This sleeve carries the hand-turned front of a drill chuck and passes its thrust to a ball bearing. Datum is the sleeve's rear face; sizes run toward the drill.

- Body inside: 23.97 mm journal from the rear to 16, then a 29.6 mm flange to 21.
- Holding ring: 42.5 mm in diameter and 13.5 mm long, pressed on the body 0.5 mm behind the sleeve. The body ends 2 mm behind the ring.
- 28 balls of 3 mm run behind the flange, on a 27 mm circle. The sleeve pushes them forward with 9.2 kN.
- Jaw guide: a 29.97 mm tube from 21.2 forward. Its collar rests on the sleeve's front rim at 38.5. A 4 mm pin at 35.5 stands out of the tube to radius 17 and must be driven with 5 N m. The guide goes in from the front.
- Hood: rear face at 28, centring bore 37.00 × 2 mm, then an M36 × 1 right-hand internal thread to 38.5.

Outside limit 48 mm. Expect chips and oil. Volume is 8,000 a year.

The balls decide the material: they run directly on this piece, so it is 16MnCr5, turned from bar and case-hardened. Both bores and the race are ground in one holding, which keeps them on one axis.

The journal bore is 24.00 mm and 13 mm long, with 0.03 mm of play. It ends in a shoulder at 12.98, which leaves 3.02 mm for the 3 mm balls, and a 1.52 mm corner radius forms the race. From there the bore is 30.00 mm.

In front, a 36.97 mm spigot centres the hood and the thread pulls it against the shoulder at 28. The thread undercut, 34.5 mm in diameter, is the thinnest wall at 2.25 mm. Its 228 mm² carry 9.2 kN at 40 MPa.

A 4.1 mm notch, 5.5 mm deep and open to the rim, lets the guide slide in with its pin already fitted. The rear is a smooth 37.5 mm waist.

The part in build123d (millimetres):

```python
"""Shell."""

from build123d import *

play = 0.03  # on ground diameters, off the shaft
edge = 0.3
root_r, root_chamfer = 0.5, 0.6  # in the notch's corners, and the front rim's chamfer that clears the 0.5 mm fillet under the guide's collar
ring_l = 13.5
ring_gap = 0.5
ring_z = 2  # the body stands out behind the ring
journal_d = 24
flange_z = 32  # from the body's rear face, 16 mm behind the sleeve's
ball_d = 3
race_r = 1.52
waist_d, waist_l, rise_l, band_d, band_end = 37.5, 10, 3.5, 40, 28
register_d, register_l = 37, 2  # centres the hood
hood_thread = 36
undercut_d, undercut_l, thread_chamfer = 34.5, 1.6, 0.7
shell_bore, shell_l = 30, 38.5
notch_w, notch_l = 4.1, 5.5
tail_l = ring_z + ring_l
shell_z = tail_l + ring_gap
track_l = ball_d + 0.02
shoulder_z = flange_z - track_l - shell_z


def radii(*points):
    """Half section from (diameter, z) corners."""
    return [(d / 2, z) for d, z in points]


def rims(part, *places):
    """The circular edges at the given (diameter, z)."""
    return [e for e in part.edges().filter_by(GeomType.CIRCLE)
            if any(abs(2 * e.radius - d) < 0.1 and abs(e.arc_center.Z - z) < 0.01 for d, z in places)]


register_end = band_end + register_l
thread_start = register_end + undercut_l
with BuildPart() as shell:
    with BuildSketch(Plane.XZ):
        Polygon(*radii(
            (journal_d, 0), (waist_d, 0), (waist_d, waist_l), (band_d, waist_l + rise_l), (band_d, band_end),
            (register_d - play, band_end), (register_d - play, register_end), (undercut_d, register_end),
            (undercut_d, thread_start), (hood_thread, thread_start), (hood_thread, shell_l),
            (shell_bore, shell_l), (shell_bore, shoulder_z), (journal_d, shoulder_z)), align=None)
    revolve(axis=Axis.Z)
    fillet(rims(shell, (shell_bore, shoulder_z)), race_r)  # outer ball race
    chamfer(rims(shell, (hood_thread, shell_l)), thread_chamfer)
    chamfer(rims(shell, (shell_bore, shell_l)), root_chamfer)
    chamfer(rims(shell, (journal_d, 0), (waist_d, 0), (journal_d, shoulder_z)), edge)
    with BuildSketch(Plane.YZ):  # notch for the drive pin
        with Locations((0, shell_l)):
            RectangleRounded(notch_w, 2 * notch_l, root_r)
    extrude(amount=-hood_thread, mode=Mode.SUBTRACT)

result = shell.part
```
